One infrared receiver on a robot vacuum cleaner has to see its dock from every side. It looks straight up from a circuit board, so your part must gather level light from all round and send it down.

All heights are from the floor, on one vertical axis. The part stands in an 18.8 mm hole in the robot's nose. The nose's top is at 85.5 and its underside at 83; the part goes in from below, is glued to the nose and mustn't come out upward. A cap 19 mm across closes it at 89.5. Under the cap a centring ring, 14.1 mm across and 0.4 deep, needs a seat. The top of the circuit board is at 74.2, and the light should arrive near the axis above it.

It rides at the front of the robot, so it meets chair rungs and dust. 50,000 a year.

A conical dimple in a clear body works as a ring-shaped mirror without any coating. Level light enters the side wall between 85.5 and 89 mm and strikes the cone from inside.

The cone's flank rises at 36 degrees, so the light meets it 54 degrees off square. Polycarbonate reflects everything beyond about 39 degrees. The light turns down by 72 degrees and leaves through a flat underside at 84 mm. Light from the middle of the cone reaches the axis about 6 mm lower, some 4 mm above the board.

The dimple is 14.2 mm across at the top, with a short straight rim that centres the cap's ring. Its floor leaves 1.2 mm of material.

Polycarbonate also takes the knocks. The body is 18.5 mm across where it passes the nose, and a 20.1 mm flange bears under the nose at 83 mm, so it can't come out upward. Glue on the flange keeps it from dropping. The mould is polished, with parting line and gate on the hidden flange.

The model, in CadQuery:

```python
"""Receiver lens. A conical dimple turns light from all round down, through the flat underside, onto the receiver."""

import math
import cadquery as cq

WALL = 2.5
HEIGHT = 91
NOSE_Z = 85.5
EYE_D = 19
CAP_T = 1.5
DIMPLE_R, DIMPLE_SLOPE, DIMPLE_H = 7.1, 36, 3.8


def tan(degrees):
    return math.tan(math.radians(degrees))


def turned(*profile):
    """A solid of revolution about z from (r, z) corners."""
    return cq.Workplane("XZ").polyline(profile).close().revolve(360, (0, 0), (0, 1))


r, top, low = EYE_D / 2 - 0.25, HEIGHT - CAP_T, NOSE_Z - WALL
floor = top - 0.5 - DIMPLE_H
dimple = [(0, floor), (DIMPLE_R - DIMPLE_H / tan(DIMPLE_SLOPE), floor), (DIMPLE_R, top - 0.5), (DIMPLE_R, top)]
lens = turned(
    *dimple,
    (r - 0.15, top),
    (r, low),
    (r + 0.8, low),
    (r + 0.8, low - 1.2),
    (r - 1.6, low - 1.2),
    (r - 1.7, floor - 1.2),
    (0, floor - 1.2),
)

result = lens
```
